A robot's side covers are 3 mm ABS and may show no screws outside, so each hangs on four hidden brackets, 1,600 a year. The cover's flat inner face stands 27 mm outside the edge of the chassis tray; an M4 screw goes down into the tray 33 mm from that face, and from the tray's top downward a chassis web comes to within 21 mm of it. Trolleys and people knock the cover, and one bracket should bear a 200 N pull by itself. Mechanics remove the cover together with its brackets.

No screw may show, so the bracket is bonded to the cover and screwed only to the tray. Its foot reaches 44 mm in from the cover and has its hole at 33. From there a slope leads down past the tray's edge to an upright face against the ABS. The foot rests on the web's top edge, which is level with the tray, and all below the foot stays at least 6 mm outside the web.

That face offers about 17 x 30 mm of flat bonding area. A 200 N pull makes 0.4 MPa on it, a modest stress for an elastic adhesive. The walls are 4 mm throughout.

The section is the same over the whole width, and 1,600 are needed a year. So it is one extrusion in 6063, sawn into 30 mm lengths and drilled once. Rounded corners suit the die and spread the bend between foot and face.

The part in build123d (millimetres):

```python
"""Cover block, drawn upside down: +y points down. Bonded by its face at x = 0 inside a side cover; its foot lies on the tray by its face at y = 4, and the screw's head bears at y = 0."""

from build123d import *

BLOCK_W, BLOCK_FOOT, BLOCK_SIZE, BLOCK_HOLE = 30, 4, (44, 14, 34), 33      # reach, rise to the bonded face, height
CLEAR = {3: 3.4, 4: 4.5, 5: 5.5, 6: 6.6, 8: 9}
UP = (0, 0, 1)


def rod(d, length, at=(0, 0, 0), way=UP, mode=Mode.ADD):
    with Locations(Plane(origin=at, z_dir=way)):
        Cylinder(d / 2, length, align=(Align.CENTER, Align.CENTER, Align.MIN), mode=mode)


def bore(d, length, at=(0, 0, 0), way=UP):
    rod(d, length, at, way, Mode.SUBTRACT)


def outline(points, radii=0):
    """A polygon with one corner radius, or one for each corner."""
    radii = radii if isinstance(radii, (list, tuple)) else [radii] * len(points)
    with BuildSketch() as sketch:
        with BuildLine():
            Polyline(*points, close=True)
        make_face()
        for point, radius in zip(points, radii):
            if radius:
                fillet(sketch.vertices().sort_by_distance((*point, 0))[0], radius)
    face = sketch.sketch.face()
    return face if face.normal_at().Z > 0 else -face


def beside(points, w, closed=True):
    """The line that runs w to the left of these points."""
    ways = [(Vector(*b) - Vector(*a)).normalized() for a, b in zip(points, [*points[1:], points[0]])]
    pairs = zip([ways[-1], *ways], ways) if closed else zip([ways[0], *ways[:-1]], [*ways[:-1], ways[-2]])
    shifts = [(a + b) * (w / (1 + a.dot(b))) for a, b in pairs]
    return [(x - s.Y, y + s.X) for (x, y), s in zip(points, shifts)]


def cover_block_section():
    reach, rise, height = BLOCK_SIZE
    line = [(-reach, 0), (-12, 0), (0, rise), (0, height)]
    return outline([*line, *beside(line, BLOCK_FOOT, closed=False)[::-1]], [0.5, 6, 6, 0.5, 0.5, 2, 2, 0.5])


with BuildPart() as piece:
    extrude(cover_block_section(), amount=BLOCK_W)
    bore(CLEAR[4], BLOCK_FOOT, (-BLOCK_HOLE, 0, BLOCK_W / 2), (0, 1, 0))

result = piece.part
```
